Design the wheel that takes the drive straight from the motor in a racing servo; noise matters here, as it turns at 3,400 rpm.

The motor's pinion has 7 teeth, module 0.3, 20 degrees, with a profile shift of +0.5. Its axis is 7.2 mm away, and the reduction must be 5.71. With your wheel's lower face as z 0, that pinion covers z -0.2 to 1.45. The stack can float from -0.05 to +0.15. Another gear's wheel passes overhead at z 1.75.

The wheel sits on a steel pinion of 9 teeth, module 0.3, 25 degrees, shift +0.45, whose tips are turned down to 3.0 mm diameter where the wheel goes. It must pass on 22 mN m at stall. Greased, 5,000 pieces a year.

At 22 mN m the teeth carry only about 4 N, so plastic will do, and acetal runs quietly against a metal pinion. The wheel is injection moulded, with its teeth and hole in the same half of the mould so that they stay concentric.

The ratio asks for 40 teeth, which makes it 12.6 mm over the tips. It is 1.3 mm thick: at any point of its float the whole face stays on the motor's pinion, and it clears the wheel above.

The hole is toothed like the steel pinion, so the torque passes through tooth flanks and not through friction. Its flat floors touch a 2.93 mm circle and press on the middle of the 3.0 mm tips. That gives 0.07 mm of interference, which acetal takes by yielding a little. A ring-shaped recess, 0.3 mm deep, lies between hub and rim.

The model, in CadQuery:

```python
"""First wheel. The one plastic gear, quiet against the motor's pinion."""

import math
import cadquery as cq


class Gear:
    """Involute spur teeth. thinning: taken off each tooth for backlash; topping: taken off the tips."""

    def __init__(self, module, teeth, pressure_angle, shift, thinning, topping=0):
        self.module = module
        self.teeth = teeth
        self.pressure_angle = pressure_angle
        self.shift = shift
        self.thinning = thinning
        self.topping = topping

    @property
    def pitch_r(self):
        return self.module * self.teeth / 2

    @property
    def base_r(self):
        return self.pitch_r * math.cos(math.radians(self.pressure_angle))

    @property
    def running_r(self):
        return self.pitch_r + self.module * self.shift

    @property
    def tip_r(self):
        return self.running_r + self.module - self.topping

    @property
    def root_r(self):
        return self.running_r - 1.25 * self.module

    def half_tooth(self, r):
        """Half the angle that a tooth spans at radius r."""
        alpha, at_r = math.radians(self.pressure_angle), math.acos(min(self.base_r / r, 1))
        thickness = self.module * (math.pi / 2 + 2 * self.shift * math.tan(alpha)) - self.thinning
        return math.degrees(thickness / (2 * self.pitch_r) + math.tan(alpha) - alpha - math.tan(at_r) + at_r)


WHEEL_1 = Gear(0.3, 40, 20, 0, 0.04)
PINION_1 = Gear(0.3, 9, 25, 0.45, 0.02, 0.045)
WHEEL_1_T = 1.3
WHEEL_1_WEB = (5.4, 9.4, 0.3)
STUB_1 = (2.4, 3, 0.07, 0)


def polar(r, angle):
    return r * math.cos(math.radians(angle)), r * math.sin(math.radians(angle))


def tooth_gaps(gear, height):
    """All the gaps of a gear, with a tooth on +x."""
    half_pitch = 180 / gear.teeth
    foot, top = max(gear.base_r, gear.root_r + 0.25 * gear.module), gear.tip_r + 0.01
    radii = [foot + (top - foot) * (k / 4) ** 1.5 for k in range(5)]
    flank = [polar(r, half_pitch - gear.half_tooth(r)) for r in radii]
    gap = (
        cq.Workplane("XY")
        .spline([(x, -y) for x, y in flank])
        .lineTo(top + gear.module, 0)
        .lineTo(*flank[-1])
        .spline(flank[-2::-1], includeCurrent=True)
        .threePointArc((gear.root_r, 0), (flank[0][0], -flank[0][1]))
        .close()
        .extrude(height)
        .val()
    )
    return (
        cq.Workplane("XY")
        .polarArray(0, half_pitch, 360, gear.teeth)
        .eachpoint(lambda loc: gap.moved(loc))
    )


def socket_points(pinion, stub):
    """Corners of the toothed hole that grips a pinion's shortened teeth; each flat floor presses on the middle of a round tip."""
    bore_d, stub_d, tight, room = stub
    pocket = Gear(pinion.module, pinion.teeth, pinion.pressure_angle, pinion.shift, pinion.thinning - room, pinion.topping)
    inner, floor = bore_d / 2, (stub_d - tight) / 2
    corner = pocket.half_tooth(floor)
    flank = [(r, pocket.half_tooth(r)) for r in (inner, (inner + floor) / 2)] + [(floor / math.cos(math.radians(corner)), corner)]
    tooth = [(r, -angle) for r, angle in flank] + flank[::-1]
    return [polar(r, 360 * k / pinion.teeth + angle) for k in range(pinion.teeth) for r, angle in tooth]


web_inside, web_outside, web_depth = WHEEL_1_WEB
web = (
    cq.Workplane("XY", origin=(0, 0, WHEEL_1_T))
    .circle(web_outside / 2)
    .circle(web_inside / 2)
    .extrude(-web_depth)
)
wheel = (
    cq.Workplane("XY")
    .circle(WHEEL_1.tip_r)
    .polyline(socket_points(PINION_1, STUB_1))
    .close()
    .extrude(WHEEL_1_T)
    .cut(tooth_gaps(WHEEL_1, WHEEL_1_T))
    .cut(web)
)

result = wheel
```
